- Carries a status light from a board behind a drive tray to a lens in the tray's door. 140,000 a year.
- Datum: the lens's axis; x right, y back from the door's front face.
- Lens: 1.8 diameter, its flange's back at y 3. A finger can press the door in by 2.7 mm there, and the lens must not strike the pipe.
- Light source: on the board's face at y 183, x 7.5, level with the lens.
- Between them the way runs in the tray's right side wall. The drive's side is at x 6.8 and the tray's outer face at x 9.35; over the tray's last 5 mm, up to y 181.3, that face is bevelled inward by 1.5.
- The tray slides between steel sheets, so nothing may stand out of its side.
- Up to 60 °C beside the drive.

The source and the lens are 7.5 mm apart sideways, with a drive between them, so the light has to go round. I mould one acrylic strip, 2.4 high and 1.2 thick along the wall, in a polished cavity parted along its middle.

Its outer face runs at x 9.25, 0.1 inside the tray's side. In front it slants across to the lens through bends of 10 mm radius, gentle for so thin a strip, so most of the light stays inside. There it ends in a nose 1.8 wide, as wide as the lens, at y 6.2. That is 3.2 behind the flange, so a pressed door still clears it by about 0.5.

At the rear the last 7 mm step inward by 1.15, to stay within the bevel and face the source. It ends at y 180.3, 2.7 from the board. Two pegs, 1.6 diameter and 1 long, point inward and place it in the wall for gluing.

The model, in FreeCAD:

```python
"""Light pipe. The origin is at the door's front face, level with the lens and 98 mm to the left of its axis."""

import FreeCAD as App
import Part
from FreeCAD import Vector

PITCH = 108
STOP_Y = 182  # a tray pushed fully home stops here, 1 in front of the board's face
TRAY_X = 0.65
OVERTRAVEL = 0.7
TRAY_END = STOP_Y - OVERTRAVEL
WALL_END = TRAY_END - 1
PIPE_T, PIPE_H, PIPE_PEGS, PEG_D, PIPE_CRANK, PIPE_BEND = 1.2, 2.4, (40, 168), 1.6, 1.15, WALL_END - 7
PIPE_X = PITCH - TRAY_X - 0.1 - PIPE_T
DOT_X = 98

outer, nose = PIPE_X + PIPE_T, 0.9
outline = [
    (DOT_X - nose, 6.2), (DOT_X + nose, 6.2), (DOT_X + nose, 9), (outer, 26), (outer, PIPE_BEND), (outer - PIPE_CRANK, WALL_END),
    (PIPE_X - PIPE_CRANK, WALL_END), (PIPE_X, PIPE_BEND), (PIPE_X, 26.5), (DOT_X - nose, 9.5),
]
points = [Vector(x, y, -PIPE_H / 2) for x, y in outline]
pipe = Part.Face(Part.makePolygon(points + points[:1])).extrude(Vector(0, 0, PIPE_H))
bends = [
    e for e in pipe.Edges
    if abs(e.tangentAt(e.FirstParameter).z) > 0.99 and 8 < e.CenterOfMass.y < 30
]
pipe = pipe.makeFillet(10, bends)
pegs = [Part.makeCylinder(PEG_D / 2, 1, Vector(PIPE_X, y, 0), Vector(-1, 0, 0)) for y in PIPE_PEGS]

result = pipe.multiFuse(pegs).removeSplitter()
Part.show(result)
```
